- Holds a rubber buffer that catches a valve's lever at the bottom of its travel.
- Buffer: a plain FKM rod, 10 mm across and 25 long.
- The buffer's top must stand 2 mm above the upper face of an 8 mm plate, where the lever comes to rest.
- The plate has an M14 x 1 thread right through. Nothing of the holder may rise above its upper face.
- Below the plate there is 32 mm of height.
- The moving parts weigh about 26 kg and arrive at 50 mm/s, shared by four buffers.
- It must be changeable from outside. 240 a year.

The buffer is longer than the plate is thick, so its seat has to hang underneath. This is a cup, turned and threaded from 6061-T6 bar.

The energy is tiny: half of 26 kg x 0.05² is 0.03 J for all four. Sizes follow from the buffer and the thread. The 10 mm bore ends 15 mm below the plate, which puts the buffer's top 2 mm above it, and leaves a 5 mm floor. A 20 mm shoulder stops against the underside, so the height needs no setting.

The M14 nose is 7.5 long and ends 0.5 short of the plate's upper face. A 2 mm relief behind the thread lets the shoulder seat, and still leaves 1.3 mm of wall round the bore. Two 2.5 mm holes underneath take a pin spanner. The buffer is glued in. The bore is 22.5 mm deep and as wide as the buffer, so over a closed floor, air shut in underneath can lift the buffer before the glue sets, and its top then stands too high. A 2 mm hole through the middle of the floor lets this air out.

The model, in CadQuery:

```python
"""Buffer cup. About its shoulder; the nose is M14 x 1."""

import cadquery as cq

SIDES = (-1, 1)
POINT = 0.3  # a drill's point, in diameters
BREAK = 0.5
RELIEF_DEPTH, RELIEF_L = 0.7, 2  # behind a thread of pitch 1
KEY_X, KEY_D = 6, 2.5  # holes for a pin spanner
VENT_D = 2  # lets air out from under the buffer as it is glued in
BOTTOM_Z, BOTTOM_T = -259, 8
FLOOR_Z = BOTTOM_Z + BOTTOM_T
CROSS_Z = FLOOR_Z + 2
CUP_D, CUP_H, CUP_THREAD, BUFFER_D, BUFFER_L = 20, 20, 14, 10, 25


def turned(outline):
    """A solid of revolution about z from (radius, z) corners."""
    return cq.Workplane("XZ").polyline(outline).close().revolve(360, (0, 0, 0), (0, 1, 0))


r, nose, top = CUP_D / 2, CUP_THREAD / 2, BOTTOM_T - BREAK
cup = turned([(0, -CUP_H), (r - BREAK, -CUP_H), (r, BREAK - CUP_H), (r, 0), (nose, 0), (nose, top - BREAK), (nose - BREAK, top), (0, top)])

relief = cq.Workplane("XY").circle(r).circle(nose - RELIEF_DEPTH).extrude(RELIEF_L)
bore = cq.Workplane("XY", origin=(0, 0, CROSS_Z - BOTTOM_Z)).circle(BUFFER_D / 2).extrude(-BUFFER_L)
vent = cq.Workplane("XY", origin=(0, 0, -CUP_H)).circle(VENT_D / 2).extrude(CUP_H)
cup = cup.cut(relief).cut(bore).cut(vent)

key_hole = turned([(0, 0), (KEY_D / 2, 0), (KEY_D / 2, KEY_D), (0, KEY_D + POINT * KEY_D)])  # for a pin spanner
for s in SIDES:
    cup = cup.cut(key_hole.translate((s * KEY_X, 0, -CUP_H)))

result = cup
```
